- Shell of a roller for a narrow conveyor that brings syringes to a robot. One is driven, one runs idle.
- An end piece closes each end: a spigot 22 mm long, turned to suit the shell's bore, and a shoulder 100 mm across that the shell must meet flush.
- The two shoulders are 103 mm apart.
- The belt runs over shell and shoulders.
- Torque up to 30 N m from one end piece, which is 600 N of belt pull.
- Wiped with disinfectant. Needed: 24 a year.

The end pieces carry the bearings and the drive, so the shell can be plain tube: 304, 100 mm outside with a 3 mm wall, sawn to 103 mm. The saw cuts disappear against the shoulders. The outside does need a light cut: stock tube can be 0.5 mm over or under 100 mm, which leaves a step of 0.25 mm at the shoulders. So shell and shoulders are skimmed together, running true to the bearing seats, once the ends are glued in.

Epoxy holds the ends and fills what the tube's bore varies by. At a bore radius of 47 mm, 30 N m becomes 638 N. Spread over π × 94 × 22 = 6,500 mm² of joint, that is 0.1 MPa, so no pins or welds are needed and nothing warps.

The spigots also stiffen the shell. Only 103 − 2 × 22 = 59 mm of its length is unsupported, short enough for a 3 mm wall to stay round under 600 N.

The part in CadQuery (millimetres):

```python
"""Feed roller."""

import cadquery as cq

ROLLER_D = 100
ROLLER_WALL = 3
ROLLER_GAP = 4
ROLLER_LIP = 14
BELT_GAP = 2

width = 135
inside = width / 2 + BELT_GAP

length = 2 * (inside - ROLLER_GAP - ROLLER_LIP)
tube = (
    cq.Workplane("XY")
    .circle(ROLLER_D / 2)
    .circle(ROLLER_D / 2 - ROLLER_WALL)
    .extrude(length / 2, both=True)
)

result = tube
```
